This lid closes a battery window in the iron base of an industrial robot and carries the battery board on its inner face, so that board and lid come out together. From the window's centre: the window is 54 by 80 mm, and the lid lies in a milled recess of 80 by 106 mm with 8.5 mm corners, on a gasket 0.8 mm thick when squeezed. Four M4 threads in the base stand at ±32.5 and ±45 mm. The board, 50 by 76 mm, stands on four posts with M3 studs 4 mm long, at ±20 and ±33 mm. The base is hosed down and gets knocked by pallets and fork trucks; IP65 applies. Nothing limits how far the lid stands out, within reason. Yearly need: 300.

The posts need threads in the lid, and a thread that went through would let water in. So the plate must be thick enough for blind M3 holes. Each thread is 5.5 mm deep and its drill goes to about 7 mm; a 10 mm plate leaves 3 mm of solid steel behind it. That thickness also shrugs off knocks and presses the gasket evenly with only four screws.

I cut it by laser from S235, then drill and tap it in a jig, tumble it and paint it. It measures 76 by 102 mm with 7 mm corners. This leaves 2 mm all round in the recess and an 11 mm band on the gasket. The M4 screws pass through 4.5 mm holes.

The part in FreeCAD (millimetres):

```python
"""Battery lid."""

import math
import FreeCAD as App
import Part
from FreeCAD import Vector

PITCH = {3: 0.5, 4: 0.7, 5: 0.8, 6: 1, 8: 1.25, 10: 1.5, 12: 1.75}
TAP_DRILL = {3: 2.5, 4: 3.3, 5: 4.2, 6: 5, 8: 6.8, 10: 8.5, 12: 10.2}
CLEAR = {3: 3.4, 4: 4.5, 5: 5.5, 6: 6.6, 8: 9, 10: 11, 12: 13.5, 16: 18}
POINT = 140  # drill point angle


def tap_drill(d, floor):
    """Diameter and floor of the hole that is drilled for a thread."""
    return TAP_DRILL[d], floor + 2 * PITCH[d]


def point_of(d):
    return d / 2 / math.tan(math.radians(POINT / 2))


def tapped(d, floor):
    """A blind threaded hole with its tap drill, going up from the underside."""
    core, core_floor = tap_drill(d, floor)
    profile = [
        (0, -0.5),
        (d / 2, -0.5),
        (d / 2, floor),
        (core / 2, floor),
        (core / 2, core_floor),
        (0, core_floor + point_of(core)),
        (0, -0.5),
    ]
    face = Part.Face(Part.makePolygon([Vector(r, 0, z) for r, z in profile]))
    return face.revolve(Vector(0, 0, 0), Vector(0, 0, 1), 360)


LID_HALF = (38, 51)
LID_SCREW = (32.5, 45)
LID_SCREWS = [(a * LID_SCREW[0], b * LID_SCREW[1]) for a in (-1, 1) for b in (-1, 1)]

BOX_PLATE = 10  # thick enough for blind threads, which let no water by
BOARD_HOLES = [(x, y) for x in (-20, 20) for y in (-33, 33)]


def battery_lid_blank():
    box = Part.makeBox(2 * LID_HALF[0], 2 * LID_HALF[1], BOX_PLATE, Vector(-LID_HALF[0], -LID_HALF[1], 0))
    upright = [e for e in box.Edges if e.BoundBox.ZLength > BOX_PLATE / 2]
    return box.makeFillet(7, upright)


blank = battery_lid_blank()

lid_screws = [Part.makeCylinder(CLEAR[4] / 2, BOX_PLATE + 2, Vector(x, y, -1)) for x, y in LID_SCREWS]
board_post = tapped(3, 5.5)
board_posts = [board_post.translated(Vector(x, y, 0)) for x, y in BOARD_HOLES]

result = blank.cut(lid_screws + board_posts)
Part.show(result)
```
